A toy dinosaur built from a beam-and-pin kit needs one beam for two jobs.
- Job A, twice a kit: link a swinging guide to an arm. Two parallel pivots stand 40 mm apart. Each is a snap pin with a 6.45 mm journal, whose 7.4 mm collar and bead lie in the steps of a standard hole.
- Job B, twice a kit: hold up the head. Measured from the first hole, a 6.6 mm peg enters at 0, and a pin at right angles to it enters at 30 mm.
- Standard hole: 6.7 mm bore, 7.8 mm step 1.3 mm deep at each face, on a 10 mm grid.
- Neighbouring layers leave 10 mm of room.
- Load: about 56 N along the beam if an arm jams with the motor stalled.
- Indoor use, built and taken apart by children.
- 240,000 a year.

Job A wants holes at 0 and 40 mm in one direction; job B wants one at 0 in that direction and one at 30 mm across it. Five holes that alternate in direction cover both: 0, 20 and 40 one way, 10 and 30 the other. One mould then serves four places.

It is injection-moulded ABS, parted at mid-height, with slides for the two cross holes. The section is 9.8 mm square, which leaves 0.2 mm to the next layer and lets a snap pin's collar and bead sit in the two steps.

Solid plastic between the holes would sink, so pockets enter from both faces. They leave a sleeve 9.7 mm across round each cross hole, a wall of 1.5 mm. The net section at a hole is about 26 mm², so 56 N gives 56 / 26 = 2.2 MPa. The ends are flat and the sides have 1° of draft.

The part in CadQuery (millimetres):

```python
"""Dual rod."""

import math
import cadquery as cq

PITCH = 10
BAR = 9.8  # section of every rod: 0.2 of play between layers
HALF = BAR / 2
DRAFT = 1
BORE, MOUTH, MOUTH_DEPTH = 6.7, 7.8, 1.3  # the standard hole and the step at each end; holes, pegs and pins are moulded to 0.03 either way
LEAD_IN = (0.05, 1.1)  # from the step to the bore, a side and long
POCKET_FLOOR, POCKET_EDGE, POCKET_RING = 1.9, 3.64, 5.02  # coring between the holes, from the rod's middle
POCKET_DRAFT = 2.6


def lean(height, degrees=DRAFT):
    return abs(height) * math.tan(math.radians(degrees))


def hole_mouth():
    """From the standard hole's bore out through a face at z = 0."""
    r, m, (wider, long) = BORE / 2, MOUTH / 2, LEAD_IN
    return [(r, -MOUTH_DEPTH - long), (r + wider, -MOUTH_DEPTH), (m - lean(MOUTH_DEPTH, 2.5), -MOUTH_DEPTH), (m + lean(0.3, 2.5), 0.3), (0, 0.3)]


def stepped_hole(length=BAR):
    """The standard hole along z, through a rod that lies about z = 0."""
    half = [(r, length / 2 + z) for r, z in hole_mouth()]
    profile = [(r, -z) for r, z in half[::-1]] + half
    return cq.Workplane("XZ").polyline(profile).close().revolve(360, (0, 0), (0, 1))


def coring(x0, x1, y0, y1, holes, sleeves):
    """The pockets in the upper face, between the rings round a rod's holes."""
    height = HALF + 0.2 - POCKET_FLOOR
    more = 2 * lean(height, POCKET_DRAFT)
    room = (
        cq.Workplane("XY", origin=((x0 + x1) / 2, (y0 + y1) / 2, POCKET_FLOOR))
        .rect(x1 - x0, y1 - y0)
        .workplane(offset=height)
        .rect(x1 - x0 + more, y1 - y0 + more)
        .loft(ruled=True)
    )
    rings = (
        cq.Workplane("XY", origin=(0, 0, POCKET_FLOOR - 0.2))
        .pushPoints(holes)
        .circle(POCKET_RING)
        .extrude(HALF + 0.6 - POCKET_FLOOR, taper=POCKET_DRAFT)
    )
    return room.cut(rings).cut(sleeves)


cells = "zyzyz"
span = (len(cells) - 1) * PITCH
upright = [(k * PITCH, 0) for k, c in enumerate(cells) if c == "z"]
across = [(k * PITCH, 0) for k, c in enumerate(cells) if c == "y"]

part = (
    cq.Workplane("XY", origin=(span / 2, 0, 0))
    .rect(span + BAR, BAR)
    .extrude(HALF, both=True, taper=DRAFT)
)

sleeves = cq.Workplane("XZ").pushPoints(across).circle((BAR - 0.1) / 2).extrude(HALF, both=True)
pockets = coring(upright[0][0], upright[-1][0], -POCKET_EDGE, POCKET_EDGE, upright, sleeves)
part = part.cut(pockets).cut(pockets.mirror("XY"))

upright_hole = stepped_hole()
across_hole = upright_hole.rotate((0, 0, 0), (1, 0, 0), 90)
for x, y in upright:
    part = part.cut(upright_hole.translate((x, y, 0)))
for x, y in across:
    part = part.cut(across_hole.translate((x, y, 0)))

result = part
```
